- Closes the back of a robot's torso, and must come off for service.
- Datum: middle of the lower edge of the frame, which is 216 mm wide and 436 high.
- Frame: M3 threads at x ±103, z 18, 136, 224, 314 and 414.
- Two 60 mm fans inside, centred at x ±34, z 369, with M4 threads 50 mm apart each way. They need free air.
- Main switch: standard 22 mm type at x 0, z 312.
- Lead bushes: 22 mm at x ±56, z 26 for the legs; 10 mm at x ±77, z 404 for the antennas.
- Load: fans of 40 g each, the pull of the leads and a hand on the switch.
- Dry road use, 30 a year.

Nothing heavy hangs here, so a flat sheet is enough: 5052, 1.21 mm thick, about 300 g before its holes. All openings lie in one plane, and the laser cuts them with the outline in one pass. No bend and no tool is needed.

Each fan blows through seven slots, 4 mm high at 8 mm pitch. Their lengths follow the fan's circle, from 56 mm at the middle to 28 mm at top and bottom. The 4 mm bars between them keep fingers off the blades.

The switch hole is 22.3 mm, for the standard body with a little play. Ten screws hold the sheet to the frame. Fans, switch and bushes are fitted to it first, so it goes on as one unit.

The model, in build123d:

```python
"""Back panel, lying on its inner face. Heights, called z below, run along y, and the brief's datum lies at y = 86."""

import math
from functools import cache
from build123d import *

LEFT, RIGHT = 1, -1
SIDES = {LEFT: "left", RIGHT: "right"}
CLEARANCE = {2: 2.4, 2.5: 2.9, 3: 3.4, 4: 4.5, 5: 5.5, 6: 6.6, 8: 9}
DRILL_POINT = 0.3  # of the diameter, at 118 degrees
PELVIS_TOP = 78
TORSO_HALF = 108
TORSO_TOP = 522
SIDE_THICK, PLATE_THICK, PANEL_THICK = 10, 8, 1.21
RAIL_TOP = PELVIS_TOP + PLATE_THICK
PANEL_SCREWS = {"chest": (222, 310, 400, 500), "back": (104, 222, 310, 400, 500)}
CABLE_HOLE, PAIR_HOLE = 10, 22
LEG_OUTLET, ANTENNA_OUTLET = (56, 112), (77, 490)  # x, z in the back panel
MAIN_SWITCH_Z = 398
FAN, FAN_AT = (60, 15, 50), [(-34, 455), (34, 455)]  # across, thick, screw pitch
TOP = Plane.XY
FRONT = Plane.XZ
CUT = Mode.SUBTRACT


def rounded(corners, radius=0):
    """A polygon with round corners; a third number is that corner's own radius."""
    with BuildSketch() as sketch:
        with BuildLine():
            Polyline(*[c[:2] for c in corners], close=True)
        make_face()
        for c in corners:
            if r := c[2] if len(c) > 2 else radius:
                fillet(sketch.vertices().sort_by_distance((*c[:2], 0))[0], r)
    return sketch.sketch


def box(u0, u1, v0, v1, radius=0):
    return rounded([(u0, v0), (u1, v0), (u1, v1), (u0, v1)], radius)


def discs(d, points=((0, 0),)):
    with BuildSketch() as sketch:
        with Locations(*points):
            Circle(d / 2)
    return sketch.sketch


def pad(plane, sketch, start, end, mode=Mode.ADD):
    """Extrudes a sketch between two levels of a plane."""
    plane = (Plane(plane) if isinstance(plane, Location) else plane).offset(min(start, end))
    extrude(plane * sketch, abs(end - start), dir=plane.z_dir, mode=mode)


def turned(profile):
    """The solid of a profile (r, z) about z; a third number chamfers that corner."""
    points = []
    for before, (r, z, *size), after in zip(profile[-1:] + profile, profile, profile[1:] + profile[:1]):
        corner = Vector(r, z)
        points += [corner + (Vector(*p[:2]) - corner).normalized() * size[0] for p in (before, after)] if size else [corner]
    with BuildPart() as body:
        with BuildSketch(FRONT):
            with BuildLine():
                Polyline(*points, close=True)
            make_face()
        revolve(axis=Axis.Z)
    return body.part


def cut_at(frame, points, profile):
    tool = turned(profile)
    add([frame * Pos(*p) * tool for p in points], mode=CUT)


def drill(frame, points, d, depth, sink=None, blind=False, lead_in=0):
    """Holes down from a frame: plain, counterbored by sink (across, deep), or with a chamfered mouth."""
    mouth = [(sink[0] / 2, 0), (sink[0] / 2, -sink[1]), (d / 2, -sink[1])] if sink else [(d / 2 + lead_in, 0), (d / 2, -lead_in)][:1 + bool(lead_in)]
    cut_at(frame, points, [(0, 0), *mouth, (d / 2, -depth), (0, -depth - blind * DRILL_POINT * d)])


SIDE_SCREW_X = TORSO_HALF - SIDE_THICK / 2


def vents(points, length):
    with BuildSketch() as sketch:
        with Locations(*points):
            SlotOverall(length, 4)
    return sketch.sketch


def panel(name, low):
    """A flat panel in x and z of the torso, drawn lying down."""
    pad(TOP, box(-TORSO_HALF, TORSO_HALF, low, TORSO_TOP, 2), 0, PANEL_THICK)
    drill(Pos(0, 0, PANEL_THICK), [(side * SIDE_SCREW_X, z) for side in SIDES for z in PANEL_SCREWS[name]], CLEARANCE[3], PANEL_THICK)


def fan_points():
    return [(x + way * FAN[2] / 2, z + way * FAN[2] / 2) for x, z in FAN_AT for way in (-1, 1)]


@cache
def make_back_panel():
    with BuildPart() as sheet:
        panel("back", RAIL_TOP)
        for k in range(-3, 4):
            pad(TOP, vents([(x, z + 8 * k) for x, z in FAN_AT], 2 * round(math.sqrt(28 ** 2 - (8 * k) ** 2))), 0, PANEL_THICK, CUT)
        drill(Pos(0, 0, PANEL_THICK), fan_points(), CLEARANCE[4], PANEL_THICK)
        pad(TOP, discs(22.3, [(0, MAIN_SWITCH_Z)]), 0, PANEL_THICK, CUT)  # IEC 60947-5-1, 22 mm
        for (x, z), d in ((LEG_OUTLET, PAIR_HOLE), (ANTENNA_OUTLET, CABLE_HOLE)):
            drill(Pos(0, 0, PANEL_THICK), [(-x, z), (x, z)], d, PANEL_THICK)
    return sheet.part


result = make_back_panel()
```
